- Keeps walls and fingers off four overlapping rotors of a small drone, which also stands on it.
- Datum: craft centre on the ground, z up.
- Rotors: 63.5 mm across, at (±26.5, ±26.5). One diagonal pair turns at z = 11, the other at z = 5.4. Keep 1.5 mm from the tips.
- Lowest turning part: z = 2.3.
- Hangs on six round posts, 4 mm across with M2 threads 5 mm deep, lower ends at z = 4, at (±53, 0) and (±9.3, ±59).
- Two brackets with 7 mm sleeves slide on the end posts and must be held up at z = 12.6.
- Load: 50 N sideways on any one lobe. No blade should touch.
- At most 134 mm wide and 144 mm long.
- Outdoor use, often knocked, changed by counter staff with one key. 100 a year, plus spares.

One rim follows all four discs, so there is a single piece to swap. I choose PETG for its toughness and print it solid, upside down, with the beads running round each lobe.

The section is an oval 4.2 mm thick and 8 mm tall, which covers both blade planes. Its belly is 2.2 mm from the tips and the rim curves away above and below, so the gap at the blades is about 2.5 to 2.7 mm; at the side loops it is 1.9 mm and at the end eyes 1.5 mm. The guard comes out 129.3 mm each way, inside the limit.

Each post stands in a cup with a 2 mm floor. An M2 x 6 screw from below gets 4 mm of thread, and its 2 mm head becomes the foot at z = 0. The end eyes are 7 mm across and finish at z = 12.6, where the sleeves rest. A thin loop, 7.6 mm across, rings each side post.

The lobe load sets these gaps. With the belly only 1.5 mm from the tips the blades would have 1.8 to 2 mm, and I estimate contact from about 42 N. At 50 N the rim moves 50/42 of that, which is 2.1 to 2.4 mm, so I give the blades 2.5 to 2.7 mm. The side loops lie at 45° to the push and move less than the lobe, so they close by less than 0.71 x 2.4 = 1.7 mm. Loops 8.4 mm across would leave 1.5 mm there, which does not surely cover it; at 7.6 mm they leave 1.9 mm. The end eyes can keep their 1.5 mm; they lie at 62° to the push and close by less than 0.47 x 2.4 = 1.1 mm. As the 42 N is only an estimate, push each lobe of the first guard with 50 N and turn the blades by hand before printing the rest.

The part in build123d (millimetres):

```python
"""Guard. One low oval rim round all four rotors. A thin loop rings each side post, and a close eye each end post."""

from math import sqrt
from build123d import *

ARM = 26.5  # each motor's distance from both centre lines
TOP = 28  # top of the plate
PLATE_T = 4
UNDER = TOP - PLATE_T
END_POST = (9.3, 59)
POSTS = [(2 * ARM, 0), (-2 * ARM, 0)] + [(sx * END_POST[0], sy * END_POST[1]) for sy in (-1, 1) for sx in (1, -1)]
M2_CLEAR = 2.3
PROP_D = 63.5
TIP_GAP = 2.2  # to the rim's belly; at the heights of the blades it is 2.5 and 2.7
GUARD_R = PROP_D / 2 + TIP_GAP
GUARD_T, GUARD_H, GUARD_TOP = 4.2, 8, 12.6
GUARD_Z = GUARD_TOP - GUARD_H / 2
GUARD_OVAL = 8.2  # the rim's section is an ellipse this high, less a flat for the printer's bed at each end
EYE_D = 7
LOOP_D, LOOP_WALL, LOOP_H, LOOP_TAPER = 7.6, 1, 3, 1.4  # the thin loop round each side post
POST_D = 4
POST_L = 20
POST_BORE = POST_D + 0.25
POST_Z = UNDER - POST_L
EYE_FLOOR, CUP_D, CUP_FOOT_D = 2, 6.4, 5  # each post stands in a cup under its eye
LOW = (Align.CENTER, Align.CENTER, Align.MIN)
HIGH = (Align.CENTER, Align.CENTER, Align.MAX)

sides, ends, floor = POSTS[:2], POSTS[2:], POST_Z - EYE_FLOOR
with BuildPart(mode=Mode.PRIVATE) as lobe:
    with BuildSketch(Plane.XZ) as section:
        with Locations((GUARD_R + GUARD_T / 2, GUARD_Z)):
            Ellipse(GUARD_T / 2, GUARD_OVAL / 2)
            Rectangle(2 * GUARD_T, GUARD_H, mode=Mode.INTERSECT)
    revolve(section.sketch.rotate(Axis.Z, -60), Axis.Z, 210)
    split(bisect_by=Plane.YZ.offset(-ARM))
    split(bisect_by=Plane.ZX.offset(-ARM))
with BuildPart() as guard:
    with PolarLocations(ARM * sqrt(2), 4, 45):
        add(lobe.part, rotation=(0, 0, -45))
    for places, outside in ((sides, CUP_D), (ends, EYE_D)):  # the posts' cups
        with Locations(*[(x, y, POST_Z) for x, y in places]):
            Cylinder(outside / 2, GUARD_TOP - POST_Z, align=LOW)
            Cone(CUP_FOOT_D / 2, outside / 2, EYE_FLOOR, align=HIGH)
    with Locations(*[(x, y, GUARD_TOP - LOOP_H) for x, y in sides]):
        Cylinder(LOOP_D / 2, LOOP_H, align=LOW)
        Cone(CUP_D / 2, LOOP_D / 2, LOOP_TAPER, align=HIGH)
        Cylinder(LOOP_D / 2 - LOOP_WALL, LOOP_H, align=LOW, mode=Mode.SUBTRACT)
        Cone(POST_BORE / 2, LOOP_D / 2 - LOOP_WALL, LOOP_TAPER, align=HIGH, mode=Mode.SUBTRACT)
    with Locations(*[(x, y, GUARD_TOP) for x, y in POSTS]):
        Cylinder(M2_CLEAR / 2, GUARD_TOP - floor, align=HIGH, mode=Mode.SUBTRACT)
        Cylinder(POST_BORE / 2, GUARD_TOP - POST_Z, align=HIGH, mode=Mode.SUBTRACT)
    with Locations(*[(x, y, GUARD_TOP) for x, y in ends]):
        Cone(POST_BORE / 2, POST_BORE / 2 + 0.3, 0.3, align=HIGH, mode=Mode.SUBTRACT)

result = guard.part
```
